We need a part that clamps the split outer ring of a crossed roller bearing in a robot's shoulder drive. Measure from the gear housing's front face. The housing has a Ø88 spigot standing 6.8 mm high round the bearing; the bearing's outer ring is Ø80 and ends at 7.0 mm, and may be touched only outside Ø74. The housing offers twelve M3 threads on Ø96, 7 mm deep. Half a step away, twelve M5 cap screws on Ø100 have their heads on the same face, Ø8.5 and 5 mm high, and must stay reachable. Around it turns a Ø115 bore, and a turning plate passes at 11.5 mm. Quantity: 20 a year.

The cap must press on the bearing ring and nowhere else. Its lip, open to Ø74, lands on the ring at 7.0 mm, while its skirt ends 0.2 mm above the housing. The screws stand outside the ring, so their pull tips the cap, and at about 1 kN each its rim would touch the housing. Drive them to 0.3 N m only, with thread locker: that is 0.3 / (0.2 × 0.003) = 500 N each, which takes up about 0.1 mm. With the ring at its 7.0 mm the gap then stays open, and all their pull, 6 kN, goes into the ring.

A Ø88 bore centres it on the spigot. Outside it is Ø114, which leaves 0.5 mm to the turning bore, and its top at 10.5 mm leaves 1 mm to the plate. Twelve Ø9 holes go right through over the M5 heads, so those screws can be driven with the cap in place. The M3 heads sink 4.5 mm into counterbores and stay below the top.

It is turned from 6061 tube, drilled and anodised clear.

The part in CadQuery (millimetres):

```python
"""Bearing cap. Bears on the split outer ring of the roller bearing in J2, the shoulder, alone, and clamps it.

z points away from the gear housing, whose front face lies at z = 49.5.
"""

import cadquery as cq

DRAW = 0.2  # stays open under a bolted face, so that the screws nip a bearing ring even at its least width
LEAD = 0.5  # lead-in chamfer
PILOT = 2.5  # length of a short pilot
THREAD = {  # clearance hole, counterbore
    3: dict(clear=3.4, bore=6),
}
SIZE_32 = dict(od=114, ft=49.5, pcd=100, n=12, out_z=59)
ROLLER = dict(width=13, outer_stop=74)  # outer_stop: the shoulder for its outer ring
GEAR_CASE = dict(spigot=88, top=60)
BEARING_CAP = dict(pcd=96, m=3, seat=55.5, well=9)  # it has screws of its own, and wells over the heads of the flange screws
ROLLER["z"] = SIZE_32["out_z"] - PILOT - ROLLER["width"]

od, top, spigot, stop = SIZE_32["od"], GEAR_CASE["top"], GEAR_CASE["spigot"], ROLLER["outer_stop"]
lip, face = ROLLER["z"] + ROLLER["width"], SIZE_32["ft"] + DRAW
screw = THREAD[BEARING_CAP["m"]]

cap = (
    cq.Workplane("XZ")
    .polyline([(spigot / 2, face), (od / 2, face), (od / 2, top), (stop / 2, top), (stop / 2, lip), (spigot / 2, lip)])
    .close()
    .revolve(360, (0, 0), (0, 1))
)
cap = cap.faces(">Z").edges().chamfer(LEAD)
cap = cap.faces("<Z").edges(cq.selectors.RadiusNthSelector(0)).chamfer(LEAD)

cap = (
    cap.faces(">Z").workplane(origin=(0, 0, top))
    .polarArray(SIZE_32["pcd"] / 2, 180 / SIZE_32["n"], 360, SIZE_32["n"])
    .hole(BEARING_CAP["well"])
)
cap = (
    cap.faces(">Z").workplane(origin=(0, 0, top))
    .polarArray(BEARING_CAP["pcd"] / 2, 0, 360, SIZE_32["n"])
    .cboreHole(screw["clear"], screw["bore"], top - BEARING_CAP["seat"])
)

result = cap
```
